Each free wheel of a tracked crawler turns on a stub axle that stands out from the flat hull side. This part joins axle and hull. The yearly need is 80.

Datum: the axle's centre on the hull's outer face.

- The axle is 60 mm thick and ends in a spigot 50 mm in diameter and 16 mm long. Its shoulder faces the hull.
- The hull has M12 bolt places 130 mm apart lengthwise and 76 mm apart in height.
- The wheel's load of up to 10.6 kN acts upward, 225 mm out.
- At the rear axle the part slides 30 mm either way along the hull to tension the track. An M12 screw, 13 mm out from the hull, pushes on its end.
- With the part in mid travel, that screw's lug stands 122 mm from the datum.
- Mud and water.

The load is bending: 10.6 kN × 225 mm = 2.4 kNm. About the plate's upper edge, each lower bolt then pulls with roughly 11.6 kN, which M12 bears easily.

I cut the part from 20 mm S355. The bolts lie about 45 mm from the axle's surface. On a strip some 90 mm wide that gives 11.6 kN × 45 mm / 6,000 mm³ = 87 MPa. In 10 mm plate it would be four times as much, about yield.

The outline is 180 × 120 mm with 12 mm corners. At the end of its travel it still clears the tension lug by 2 mm. The thick end also gives the tension screw a face to push on.

The centre hole is 50.3 mm for the spigot. The spigot stops 4 mm short of the hull, so the weld behind it lies below the seating face. Laser cutting and drilling four 13.5 mm holes is all the work.

CAD program (CadQuery, mm):

```python
"""Axle plate."""

import cadquery as cq

CLEAR = {3: 3.4, 4: 4.5, 6: 6.6, 8: 9, 10: 11, 12: 13.5, 14: 15.5}  # clearance holes by thread
FIT_UP = 0.15
AXLE_PLATE = (180, 120, 20)
AXLE_BOLTS = (130, 76)
SPIGOT_D = 50

plate = (
    cq.Workplane("XY")
    .box(*AXLE_PLATE, centered=(True, True, False))
    .edges("|Z")
    .fillet(12)
    .cut(cq.Workplane("XY").circle(SPIGOT_D / 2 + FIT_UP).extrude(AXLE_PLATE[2]))
    .cut(
        cq.Workplane("XY")
        .rarray(*AXLE_BOLTS, 2, 2)
        .circle(CLEAR[12] / 2)
        .extrude(AXLE_PLATE[2])
    )
)

result = plate
```
